In a small robot, waist and shoulder each turn on a steel spindle, and this part holds spindle and drive. Heights run from the mounting face. Bearings 40 × 62 × 12 start at 32 and 174, and a 45 × 62 × 8 seal ends at 195. A Ø85 reducer ring seats at −1 with twelve M4 screws on a 75 circle; its Ø63 cup reaches 21. The mount offers a Ø92 bore, M8 screws on a 107 circle at 60, 120, 240 and 300°, and a 5 mm dowel at 0°. Cables need 15 mm passages at 30, 150, 210 and 330° on radius 54.5. M8 × 1 sensors sit at 0°, heights 54, 71 and 88; a cable guide's M4 screws at 90 and 270°, height 74. At 180° comes either a Ø10 stop pin on radius 48, loaded with 5.8 kN, or two M6 buffers at radius 49, height 184, with 4.3 kN. We need 400 a year.

The two bearings must stay in line and keep their preload as the joint warms. Over the 142 mm between them, aluminium would grow about 0.03 mm more than the steel spindle in 20 K. Grey iron grows almost like steel, so it is iron.

Turned from bar, a Ø124 blank of 17 kg would end as about 3 kg. It is sand-cast round one core instead, as a Ø72 tube with 9 mm walls that widens to a Ø124 × 12 flange. A Ø66 room leaves 1.5 mm round the cup.

Register, flange and lower seats are turned in one chucking. The upper seat is bored with the piece held on that register and flange.

One lug, 30° wide and 30 high, serves both joints: it has the pin's hole and the buffers' threads. The pin's hole is 0.02 mm over size, so that the pin slides in and is glued, as a press fit could split the iron. The cable passages are open slots in the flange's edge.

The part in CadQuery (millimetres):

```python
"""Spindle housing."""

from math import cos, radians, sin
import cadquery as cq

SLIP = 0.02  # off the diameter of a spigot that centres
PRESS = 0.014  # interference of a spindle bearing's ring in its seat or on its journal
LEAD = 0.5  # lead-in chamfer
DOWEL_D = 5


def polar(radius, angle):
    return radius * cos(radians(angle)), radius * sin(radians(angle))


MAIN_CUP_OD, MAIN_CUP_PCD, MAIN_CUP_COUNT = 85, 75, 12
MAIN_CUP_SCREW, MAIN_CUP_PITCH = 4, 0.7
SPINDLE_BEARING_OD, SPINDLE_BEARING_W = 62, 12  # 7908, angular contact
SPINDLE_SEAL_W = 8
SENSOR_D = 8
REGISTER_D, REGISTER_H = 92, 5
MOUNT_D, MOUNT_T, MOUNT_PCD = 124, 12, 107
MOUNT_BOLTS = [polar(MOUNT_PCD / 2, a) for a in (60, 120, 240, 300)]
MOUNT_DOWEL = (MOUNT_PCD / 2, 0)
WAY_ANGLES, WAY_W, WAY_R = (30, 150, 210, 330), 15, 54.5  # cable ways past the flange
HOUSING_D, HOUSING_BELL_D, HOUSING_CORE_D, HOUSING_L = 72, 88, 54, 195
HOUSING_BELL_Z, HOUSING_TUBE_Z = 20, 44
CUP_ROOM_D, CUP_SEAT_Z = 66, -1
LOWER_BEARING_Z = 32
UPPER_BEARING_Z = HOUSING_L - SPINDLE_SEAL_W - 1 - SPINDLE_BEARING_W
WAIST_LIMIT_Z, ORIGIN_Z, SHOULDER_LIMIT_Z = 54, 71, 88  # three sensor tracks; the one not used is plugged
SENSOR_FACE_R = 21
LUG_R, LUG_HALF, LUG_H = 58, 15, 30  # a sector that carries the waist's stop pin or the shoulder's buffers; its half angle in degrees
GUIDE_SCREW_Z = 74
GUIDE_SCREW_ANGLES = (90, 270)
SEAT_R = (SPINDLE_BEARING_OD - PRESS) / 2
REGISTER_R = (REGISTER_D - SLIP) / 2
HOUSING_SECTION = [
    (MAIN_CUP_OD / 2, -REGISTER_H + LEAD), (MAIN_CUP_OD / 2 + LEAD, -REGISTER_H),
    (REGISTER_R - LEAD, -REGISTER_H), (REGISTER_R, -REGISTER_H + LEAD), (REGISTER_R, 0),
    (MOUNT_D / 2 - LEAD, 0), (MOUNT_D / 2, LEAD), (MOUNT_D / 2, MOUNT_T),
    (HOUSING_BELL_D / 2, MOUNT_T), (HOUSING_BELL_D / 2, HOUSING_BELL_Z),
    (HOUSING_D / 2, HOUSING_TUBE_Z), (HOUSING_D / 2, HOUSING_L),
    (SEAT_R + LEAD, HOUSING_L), (SEAT_R, HOUSING_L - LEAD),
    (SEAT_R, UPPER_BEARING_Z), (HOUSING_CORE_D / 2, UPPER_BEARING_Z),
    (HOUSING_CORE_D / 2, LOWER_BEARING_Z + SPINDLE_BEARING_W), (SEAT_R, LOWER_BEARING_Z + SPINDLE_BEARING_W),
    (SEAT_R, LOWER_BEARING_Z + LEAD), (SEAT_R + LEAD, LOWER_BEARING_Z), (CUP_ROOM_D / 2, LOWER_BEARING_Z),
    (CUP_ROOM_D / 2, CUP_SEAT_Z + LEAD), (CUP_ROOM_D / 2 + LEAD, CUP_SEAT_Z), (MAIN_CUP_OD / 2, CUP_SEAT_Z)]
BUFFER_STUD = 6
BUFFER_STUD_L = 8
STOP_R, STOP_D, STOP_L, STOP_OUT = 48, 10, 36, 11
LUG_LEVER, LUG_BUFFER_Z = 49, HOUSING_L - 11


def rim(radius, z):
    """A test for the round edge of a given radius at height z."""
    return lambda e: e.geomType() == "CIRCLE" and abs(e.radius() - radius) < 1e-3 and abs(e.Center().z - z) < 1e-3


def bores(diameter, depth, z, points):
    """Plain holes downward from height z."""
    return cq.Workplane("XY", origin=(0, 0, z)).pushPoints(points).circle(diameter / 2).extrude(-depth)


def turned(tool, angle):
    return tool.rotate((0, 0, 0), (0, 0, 1), angle)


def housing_lug(top=HOUSING_L):
    root, foot = HOUSING_D / 2 - 3, HOUSING_L - LUG_H
    lug = (
        cq.Workplane("XZ")
        .polyline([(root, top), (LUG_R, top), (LUG_R, foot), (root, foot - 3)])
        .close()
        .revolve(2 * LUG_HALF, (0, 0), (0, 1))
        .edges().filter(rim(LUG_R, foot)).fillet(3)
    )
    return turned(lug, 180 - LUG_HALF)


housing = (
    cq.Workplane("XZ")
    .polyline(HOUSING_SECTION)
    .close()
    .revolve(360, (0, 0), (0, 1))
    .edges().filter(rim(HOUSING_BELL_D / 2, MOUNT_T)).fillet(0.8)
    .edges().filter(rim(HOUSING_BELL_D / 2, HOUSING_BELL_Z)).fillet(10)
    .edges().filter(rim(HOUSING_D / 2, HOUSING_TUBE_Z)).fillet(20)
    .union(housing_lug())
)

# cable ways, open outward
way = cq.Workplane("XY").center(WAY_R + WAY_W / 2, 0).slot2D(2 * WAY_W, WAY_W).extrude(MOUNT_T)
for angle in WAY_ANGLES:
    housing = housing.cut(turned(way, angle))

housing = housing.cut(bores(8, MOUNT_T, MOUNT_T, MOUNT_BOLTS))  # M8
housing = housing.cut(bores(DOWEL_D + SLIP, MOUNT_T, MOUNT_T, [MOUNT_DOWEL]))

# blind threads at their major diameter, with two pitches of tap drill beyond
ring = cq.Workplane("XY", origin=(0, 0, CUP_SEAT_Z)).polarArray(MAIN_CUP_PCD / 2, 0, 360, MAIN_CUP_COUNT)
threads = ring.circle(MAIN_CUP_SCREW / 2).extrude(12, combine=False)
drills = ring.circle((MAIN_CUP_SCREW - MAIN_CUP_PITCH) / 2).extrude(12 + 2 * MAIN_CUP_PITCH, combine=False)
housing = housing.cut(threads).cut(drills)

housing = housing.cut(bores(STOP_D + SLIP, STOP_L - STOP_OUT, HOUSING_L, [(-STOP_R, 0)]))  # no press fit, which would split the iron

# buffer studs in both sides of the lug
for side in (1, -1):
    stud = (
        cq.Workplane("XZ", origin=(LUG_LEVER, 0, LUG_BUFFER_Z))
        .circle(BUFFER_STUD / 2)  # M6
        .extrude(side * (BUFFER_STUD_L + 2))
    )
    housing = housing.cut(turned(stud, side * (180 + LUG_HALF)))

guide = (
    cq.Workplane("YZ", origin=(HOUSING_CORE_D / 2 - 1, 0, GUIDE_SCREW_Z))
    .circle(4 / 2)  # M4
    .extrude((HOUSING_D - HOUSING_CORE_D) / 2 + 2)
)
for angle in GUIDE_SCREW_ANGLES:
    housing = housing.cut(turned(guide, angle))

sensors = (
    cq.Workplane("YZ", origin=(SENSOR_FACE_R, 0, 0))
    .pushPoints([(0, z) for z in (WAIST_LIMIT_Z, ORIGIN_Z, SHOULDER_LIMIT_Z)])
    .circle(SENSOR_D / 2)  # M8 x 1
    .extrude(HOUSING_D / 2 - SENSOR_FACE_R + 1)
)
housing = housing.cut(sensors)

result = housing
```
